A plug-in electricity meter needs a rest under its flange at each side, so that pushing it home doesn't drive it too deep into its socket; someone may put the whole 400 N on one rest. Each rest stands on a steel strap, held by an M5 screw with a 15 mm washer, and from that screw's axis the flange's edge is 14 mm outward and its rear face 109.4 mm in front of the strap. Pairs of 5 mm studs, 1.8 mm high, stand 4 mm inward and 6 mm outward of the screw with 15.5 mm clear between them, a moulded block begins 9.2 mm inward, and cables leave a corridor 30 mm wide centred on the screw; the box is outdoors, and 200,000 rests are needed a year.

Reaching 109 mm forward through a narrow corridor takes little more than a bent wire. I use 5 mm S355 wire, bent on a wire former into a tall loop with two feet, then zinc plated against damp.

The feet pass either side of the M5 screw with 0.25 mm clearance each, so one washer clamps both. They measure 15.5 mm across, which fits between the studs, and these stop them spreading. 

The crossbar lies 11 mm outward of the screw, 3 mm inside the flange's edge. Each leg takes 200 N and stands 6 mm beyond the straight of its foot, so the foot bends with 200 x 6 / 12.3 = 98 MPa, well under the steel's 355 MPa yield.

All bends have a 6 mm centreline radius. Two of them need 12 mm side by side, but the feet are only 10.5 mm apart between centres, so the legs spread to 18 mm at the top.

The model, in CadQuery:

```python
"""Meter support. The origin lies on the meter's axis, 5.46 mm in front of the strap, which is called the bridge here.
X runs outward, with the M5 screw's axis at x = 74, and z runs to the front."""

import cadquery as cq

DEPTH = 125.5
T = 1.52  # the box's sheet, 16 gauge
FRONT = DEPTH - T
PAD_H = 5
RIM_H = 4
METER_FLANGE = 9
BRIDGE_T = 3.04
BRIDGE_H = 8.5
WIRE_D, WIRE_R, WIRE_END, WIRE_Y = 5, 6, 65, 5.25  # meter supports, with a foot each side of the bridge screw
REST_X, REST_Y = 85, 9  # their tops, under the meter's flange and clear of cables
DECK = T + PAD_H + BRIDGE_H
FOOT_Z = BRIDGE_T - BRIDGE_H
REST_Z = FRONT + RIM_H - METER_FLANGE - DECK - WIRE_D / 2
SUPPORT_LEG = [(WIRE_END, WIRE_Y, FOOT_Z + WIRE_D / 2), (REST_X, WIRE_Y, FOOT_Z + WIRE_D / 2), (REST_X, REST_Y, REST_Z)]
SUPPORT_LINE = SUPPORT_LEG + [(x, -y, z) for x, y, z in reversed(SUPPORT_LEG)]

path = cq.Wire.makePolygon([cq.Vector(*p) for p in SUPPORT_LINE]).fillet(WIRE_R)
support = cq.Workplane("YZ", origin=SUPPORT_LINE[0]).circle(WIRE_D / 2).sweep(path)

result = support
```
